A trough runs along the roof of our switchgear for control wires and warm air. Design the piece over the last section on the right, which is 559 mm wide. It shuts the lineup's right end and stays open to the next trough on the left.

Datum: section centreline, trough's front face, roof's upper face.

- The next trough is 500 mm deep and 98 mm high, and has air slots in its walls. Ours continues its outline.
- The roof has an opening 359 mm wide and 250 mm deep, centred 200 mm back. Warm air comes up through it.
- A flat lid lies on top at 98 mm. Its two M4 screws are on the centreline, 13 and 487 mm back.
- Wires are laid in from above with the lid off.

The roof is steel and is painted after welding. Indoors, IP20, no fans. We make 120 a year.

Everything here can be folded from one blank, end wall included, so no separate end cap has to be made and fitted. The trough is 3 mm DC01, laser-cut, folded and tapped, then welded to the roof and powder-coated with the frame.

The section matches its neighbour at 500 × 98 mm. Along the top, both walls turn inward to 22 mm. These lips carry the lid, hold its M4 threads and still leave 456 mm open for laying wires. At 558 mm long, the trough has 0.5 mm of play at each end.

On the right the floor is folded up as the end wall. It stops 3 mm below the lips and 6 mm short of the side walls, which gives the folds room but admits no finger.

The floor opening is 339 × 230 mm, so a 10 mm margin covers the roof's cut edge all round. The walls need no slots, because the air leaves through the open left end.

The model, in FreeCAD:

```python
"""Narrow trough."""

import math

import FreeCAD as App
import Part
from FreeCAD import Vector

NARROW = 559
PANEL_T = 3
M4 = 4
TROUGH_H = 101
TROUGH_D, TROUGH_LIP = 500, 22


def prism(corners, along):
    """An extruded outline of (point, radius) corners; a radius rounds that square corner."""
    arcs, ends = [], []
    for i, (point, radius) in enumerate(corners):
        back = (corners[i - 1][0] - point).normalize()
        ahead = (corners[(i + 1) % len(corners)][0] - point).normalize()
        start, stop = point + back * radius, point + ahead * radius
        middle = point + (back + ahead) * (radius * (1 - math.sqrt(0.5)))
        arcs.append([Part.Arc(start, middle, stop).toShape()] if radius else [])
        ends.append((start, stop))
    edges = []
    for i, arc in enumerate(arcs):
        edges += arc
        edges.append(Part.LineSegment(ends[i][1], ends[(i + 1) % len(ends)][0]).toShape())
    return Part.Face(Part.Wire(edges)).extrude(along)


def folded(way, length, t, path):
    """Sheet of thickness t, bent along the middle line path."""
    points, left, right = [Vector(*p) for p in path], [], []
    ways = [(q - p).normalize() for p, q in zip(points, points[1:])]
    for point, before, after in zip(points, ways[:1] + ways, ways + ways[-1:]):
        shift = way.cross(before + after) * (t / 2 / (1 + before.dot(after)))
        turn = before.cross(after).dot(way)
        radii = (0, 0) if abs(turn) < 1e-6 else (t, 2 * t) if turn > 0 else (2 * t, t)
        left.append((point + shift, radii[0]))
        right.append((point - shift, radii[1]))
    return prism(left + right[::-1], way * length)


def lid_screws():
    return [(0, 13), (0, TROUGH_D - 13)]


width = NARROW

t, top, half, neck = PANEL_T, TROUGH_H - 1.5 * PANEL_T, width / 2 - 0.5, TROUGH_LIP + 2

duct = folded(Vector(1, 0, 0), 2 * half, t, [
    (-half, TROUGH_LIP, top),
    (-half, t / 2, top),
    (-half, t / 2, t / 2),
    (-half, TROUGH_D - t / 2, t / 2),
    (-half, TROUGH_D - t / 2, top),
    (-half, TROUGH_D - TROUGH_LIP, top),
])

# Floor opening, lid screw holes and room for the end panel
w, h = width - 220, 230
opening = prism([
    (Vector(-w / 2, 200 - h / 2, 0), 20),
    (Vector(w / 2, 200 - h / 2, 0), 20),
    (Vector(w / 2, 200 + h / 2, 0), 20),
    (Vector(-w / 2, 200 + h / 2, 0), 20),
], Vector(0, 0, t))
screws = [Part.makeCylinder(M4 / 2, 2 * t, Vector(x, y, top - t)) for x, y in lid_screws()]
end_gap = Part.makeBox(6 * t, TROUGH_D - 4 * t, t, Vector(half - 3 * t, 2 * t, 0))
duct = duct.cut([opening, end_gap] + screws)

# End panel, bent up from the floor
end_fold = folded(Vector(0, 1, 0), TROUGH_D - 2 * neck, t, [
    (half - 3 * t, neck, t / 2),
    (half - t / 2, neck, t / 2),
    (half - t / 2, neck, 4 * t),
])
end_panel = Part.makeBox(t, TROUGH_D - 6 * t, top - 4.5 * t, Vector(half - t, 3 * t, 3 * t))

result = duct.multiFuse([end_fold, end_panel]).removeSplitter()
Part.show(result)
```
